Two hundred a year of this gear are needed for the swing drive of a loading arm, where it takes a servo's torque to a reducer's centre wheel. The wheel has 56 teeth of module 2, 20° and no profile shift, at 75 mm centres. From the servo's flange, the wheel's teeth lie 28.5 to 40.5 out. The shaft is 19 mm, with a shoulder at 6, its end at 40, a 6 mm key and an M6 thread in the end. The gear goes in with the motor through a 46 mm hole. It carries 13 N m at peak, at up to 3200 rpm, in grease, and reverses in every cycle.

The centres fix the tooth count: 2 x 75/2 - 56 = 19, enough to avoid undercut at 20°. The tip circle is 42, which passes the 46 mm hole.

Peak tooth force is 13/0.019 = 680 N. On 12 mm of common face that is about 90 MPa at the root, so wear under constant reversing decides the steel: 16MnCr5, hobbed and case hardened, with the bore ground last. The teeth are thinned by 0.06 for running play.

The toothed part is 13 wide and overlaps the wheel by 0.5 at each side. Behind it the hub is 32 across, just under the 33 root circle, so the hob runs out freely. At the keyway's corners 3.3 mm of hub remain.

The length is 35. From the shoulder at 6 it reaches 41, 1 mm past the shaft's end, so an end washer clamps the gear and not the shaft.

The model, in FreeCAD:

```python
"""Pinion of the swing drive. z = 0 is the hub's end, which bears on the shaft's shoulder, 6 out from the servo's flange; z runs out along the shaft."""

import math

import FreeCAD as App
import Part
from FreeCAD import Vector

UP = Vector(0, 0, 1)


def polar(radius, angle):
    return Vector(radius * math.cos(math.radians(angle)), radius * math.sin(math.radians(angle)), 0)


def slope(angle):
    return math.tan(math.radians(angle))


SERVO_SHAFT = 19  # the swing drive's servo
SERVO_KEY = (6, 2.8)  # width, depth in the hub
MODULE = 2
PINION_TEETH = 19
BACKLASH = 0.06
PINION_HUB, PINION_FACE, PINION_LENGTH = 32, 13, 35
PROUD = 1  # the blank's rim stands this far outside the teeth, and its chamfer runs on to there


def chamfered(points):
    """Corners (diameter, z) or (diameter, z, chamfer) of a turned outline, as plain (diameter, z) points."""
    out = []
    for k, (d, z, *cut) in enumerate(points):
        here = Vector(d / 2, 0, z)
        for other in (points[k - 1], points[(k + 1) % len(points)]) if cut else ():
            step = here + (Vector(other[0] / 2, 0, other[1]) - here).normalize() * cut[0]
            out.append((round(2 * step.x, 3), round(step.z, 3)))
        out += [] if cut else [(d, z)]
    return out


def half_section(points):
    """The sketch that is revolved about Z."""
    corners = [Vector(d / 2, 0, z) for d, z in chamfered(points)]
    return Part.Face(Part.makePolygon(corners + corners[:1]))


PINION_RIM = MODULE * (PINION_TEETH + 2) + 2 * PROUD
PINION_BLANK = [(SERVO_SHAFT, 0, 0.5), (PINION_HUB, 0, 0.5), (PINION_HUB, PINION_LENGTH - PINION_FACE), (PINION_RIM, PINION_LENGTH - PINION_FACE),
                (PINION_RIM, PINION_LENGTH, 0.8 + PROUD), (SERVO_SHAFT, PINION_LENGTH, 0.5)]


def spline(points):
    curve = Part.BSplineCurve()
    curve.interpolate(points)
    return curve.toShape()


def gear_outline(teeth):
    """Involute teeth of 20 degrees; one points along x."""
    pitch = MODULE * teeth / 2
    base, tip, root = pitch * math.cos(math.radians(20)), pitch + MODULE, pitch - 1.25 * MODULE

    def half_tooth(r):
        roll = math.acos(base / max(r, base))
        return math.degrees((math.pi * MODULE / 2 - BACKLASH) / (2 * pitch) + slope(20) - math.radians(20) - math.tan(roll) + roll)

    start, edges = max(base, root), []
    radii = [start + (tip - start) * part for part in (0, 0.1, 0.3, 0.6, 1)]
    for k in range(teeth):
        angle, following = 360 * k / teeth, 360 * (k + 1) / teeth
        rise, fall = ([polar(r, angle + side * half_tooth(r)) for r in radii] for side in (-1, 1))
        gap = [polar(root, angle + half_tooth(root)), polar(root, (angle + following) / 2), polar(root, following - half_tooth(root))]
        edges += [spline(rise), Part.Arc(rise[-1], polar(tip, angle), fall[-1]).toShape(), spline(fall[::-1])]
        if base > root:
            edges.append(Part.makeLine(fall[0], gap[0]))
        edges.append(Part.Arc(*gap).toShape())
        if base > root:
            edges.append(Part.makeLine(gap[2], polar(base, following - half_tooth(base))))
    return Part.Face(Part.Wire(edges))


def keyway(z0, z1):
    """A hub's DIN 6885 keyway, as the piece to cut away."""
    width, depth = SERVO_KEY
    return Part.makeBox(SERVO_SHAFT / 2 + depth, width, z1 - z0, Vector(0, -width / 2, z0))


teeth = gear_outline(PINION_TEETH).extrude(UP * PINION_LENGTH)
blank = half_section(PINION_BLANK).revolve(Vector(0, 0, 0), UP, 360)
# Half a tooth round, the blank's seam lies in a tooth gap outside and in the keyway inside
blank.rotate(Vector(0, 0, 0), UP, 180 / PINION_TEETH)
pinion = teeth.common(blank).cut(keyway(0, PINION_LENGTH))

result = pinion
Part.show(result)
```
